Spray must stay under the hood of a brush head, so its long outer side needs a flexible curtain down toward the glass.

Heights are above the glass, with the head in its upper rest position. The curtain hangs between the hood's upright flange and a metal strip that reaches from 74 to 102 mm. Ten M3 screws clamp it at 93 mm height, at a pitch of 129 mm, centred on the head. The head is 1,206 mm long over its end curtains, whose edges should be covered.

For work the head tilts down: the curtain's lower edge then drops by 16 mm as a rule and by 32 mm at the deepest setting. It must be adjustable to hang just clear of the glass at both. It meets sun, water and module frames. Quantity: 400 a year.

The curtain has to bend over frames and withstand sun and water, which suits EPDM sheet. At 3 mm it hangs straight yet gives way. A laser cuts the outline and slots in one pass, without a die over a metre long.

The length is 1,206 mm, so it covers the edges of the end curtains. From its top, level with the strip at 102 mm, it hangs down to 18 mm. At the usual setting that leaves 18 - 16 = 2 mm to the glass. At the deepest it would stand 14 mm too low, so the ten screws pass upright slots that let it be pushed up by 15 mm. About 1 mm then remains.

The slots are 4 mm wide and 19 mm high, with 1.5 mm corner radii against tearing. They run from 76 to 95 mm, so the metal strip covers them while the curtain hangs low.

The model, in CadQuery:

```python
"""Skirt, drawn lying flat: y is the height above the glass, x runs along the head from its middle."""

import cadquery as cq

LEAD = 0.5  # the slots' corner radius is this much less than half their width
HEAD_X = 600
STRIP_TOP = 102
STRIP_SCREWS = 10
STRIP_PITCH = 129
STRIP_SCREW_Z = 93
STRIP_SCREW_X = [(k - (STRIP_SCREWS - 1) / 2) * STRIP_PITCH for k in range(STRIP_SCREWS)]
SKIRT_T, SKIRT_LOW = 3, 18
SKIRT_SLOT, SLOT_W = 15, 4  # the skirt can be pushed up by 15, which keeps it clear of the glass at the deepest setting
STRIP_X = HEAD_X + SKIRT_T
half_length = STRIP_X
low = SKIRT_LOW
t = SKIRT_T
holes = STRIP_SCREW_X
slot = SKIRT_SLOT

slots = (
    cq.Workplane("XY")
    .pushPoints([(x, STRIP_SCREW_Z - slot / 2) for x in holes])
    .rect(SLOT_W, slot + SLOT_W)
    .extrude(t)
    .edges("|Z")
    .fillet(SLOT_W / 2 - LEAD)
)

strip = (
    cq.Workplane("XY")
    .center(0, (STRIP_TOP + low) / 2)
    .rect(2 * half_length, STRIP_TOP - low)
    .extrude(t)
    .edges("|Z")
    .fillet(1)
    .cut(slots)
)

result = strip
```
